- The hollow axle on which a robot's head turns ±50°. Datum: the top face of the upper bearing, heights upward.
- Two bearings, 25 mm bore and 7 mm wide: the upper from 0 to −7, the lower from −25 to −32. A loose ring lies between their inner rings. The spindle goes in from above, and only the upper ring may be a press fit.
- The space below ends at −36.
- Gear wheel: bore 30 mm, from 12 to 20 mm up, with two 4.5 mm holes on a 39 mm circle.
- Two upright plates, inner faces 30 mm apart, lower edges 20 mm up. Each has four 4.5 mm holes, 26 × 12 mm, centred 12 mm above its edge, and two 4 mm dowel holes 26 mm apart at that height. The plates must line up with each other.
- Three leads, the thickest 4.5 mm, pass through and twist.
- Worst load: 60 N at the top of the head, 388 mm up.
- 100 a year.

All the round seats must share one axis, so they are turned in one holding from 6061 bar. The head is then milled.

From below, the shank is 24.99 mm, free in the lower bearing. It grows to 25.01 mm for the upper one, which is the press fit. A 28.5 mm shoulder rests on that inner ring, and a circlip groove under the lower bearing holds the stack. Above, a 29.96 mm seat centres the gear wheel.

The head is 48 mm across and 24 mm high, with two flats 30 mm apart for the plates. Four M4 threads go into each flat. Two 3.98 mm holes run right through, so the same pressed dowels line up both plates. Two more M4 threads in the head's underside hold the wheel.

An 18 mm bore gives the leads room to twist, and both mouths are chamfered. The push gives 60 × 0.388 = 23 N m at the upper seat. With a section modulus of 1,120 mm³ that is 21 MPa.

The part in CadQuery (millimetres):

```python
"""Pan spindle. z = 0 is the underside of its head, 20 mm above the upper bearing's top face."""

import cadquery as cq

PITCH = {2.5: 0.45, 3: 0.5, 4: 0.7, 5: 0.8, 6: 1}  # ISO 261 coarse
PLATE = 3
LEAD_IN = 0.5
TOP_PLATE_Z = 773
PAN_Z = TOP_PLATE_Z + PLATE
GEAR_W = 8
PINION_LIFT = 12
PAN_BEARING = (25, 37, 7)
SPINDLE_D = PAN_BEARING[0] + 0.01
SHANK_D = PAN_BEARING[0] - 0.01
HOUSING_H = 36
HOUSING_FLOOR = 4
HOUSING_TOP = PAN_Z + HOUSING_H
PAN_WHEEL_Z, PAN_WHEEL_BORE, PAN_WHEEL_PCD = HOUSING_TOP + PINION_LIFT, 30, 39
YOKE_Z = PAN_WHEEL_Z + GEAR_W
SPINDLE_BORE, SPINDLE_SHOULDER, SPINDLE_HEAD_D, SPINDLE_HEAD_H, YOKE_W, SLIP = 18, 28.5, 48, 24, 30, 0.04
PAN_GROOVE = (23.9, 1.3)
CHEEK_HOLES = (26, 12)
DOWEL_SEAT = 3.98
SIDES = (1, -1)

PAN_WHEEL_XY = [(0, s * PAN_WHEEL_PCD / 2) for s in SIDES]
DOWEL_XY = [(s * CHEEK_HOLES[0] / 2, SPINDLE_HEAD_H / 2) for s in SIDES]


def tapped(body, m, depth, places):
    """In a part: a blind thread at each place, its core drilled three pitches deeper."""
    thread = places.circle(m / 2).extrude(-depth, combine=False)
    core = places.circle((m - PITCH[m]) / 2).extrude(-(depth + 3 * PITCH[m]), combine=False)
    return body.cut(thread).cut(core)


SPINDLE_END, SPINDLE_SEAT, SPINDLE_GROOVE = PAN_Z - YOKE_Z, HOUSING_TOP - YOKE_Z, PAN_Z + HOUSING_FLOOR - YOKE_Z
SPINDLE_THREAD = 9

spindle = (
    cq.Workplane("XY")
    .circle(SPINDLE_HEAD_D / 2)
    .extrude(SPINDLE_HEAD_H)
    .intersect(cq.Workplane("XY").rect(YOKE_W, SPINDLE_HEAD_D).extrude(SPINDLE_HEAD_H))
)
for d, end in (
    (PAN_WHEEL_BORE - SLIP, -GEAR_W - 1),
    (SPINDLE_SHOULDER, SPINDLE_SEAT),
    (SPINDLE_D, SPINDLE_SEAT - PAN_BEARING[2]),
    (SHANK_D, SPINDLE_END),
):
    spindle = spindle.union(cq.Workplane("XY").circle(d / 2).extrude(end))
spindle = spindle.faces("<Z").edges().chamfer(LEAD_IN)

groove = (
    cq.Workplane("XY", origin=(0, 0, SPINDLE_GROOVE))
    .circle(PAN_BEARING[0])
    .circle(PAN_GROOVE[0] / 2)
    .extrude(-PAN_GROOVE[1])
)
spindle = spindle.cut(groove)

bore = cq.Workplane("XY", origin=(0, 0, SPINDLE_END)).circle(SPINDLE_BORE / 2).extrude(SPINDLE_HEAD_H - SPINDLE_END)
spindle = (
    spindle.cut(bore)
    .faces(">Z or <Z")
    .edges(cq.selectors.RadiusNthSelector(0))
    .chamfer(LEAD_IN)
)

underside = cq.Workplane(cq.Plane((0, 0, 0), (1, 0, 0), (0, 0, -1)))
spindle = tapped(spindle, 4, SPINDLE_THREAD, underside.pushPoints(PAN_WHEEL_XY))
for s in SIDES:
    cheek = cq.Workplane(cq.Plane((s * YOKE_W / 2, 0, SPINDLE_HEAD_H / 2), (0, 1, 0), (s, 0, 0)))
    spindle = tapped(spindle, 4, SPINDLE_THREAD - 1, cheek.rarray(*CHEEK_HOLES, 2, 2))

dowels = cq.Workplane("YZ").pushPoints(DOWEL_XY).circle(DOWEL_SEAT / 2).extrude(YOKE_W, both=True)
spindle = spindle.cut(dowels)

result = spindle
```
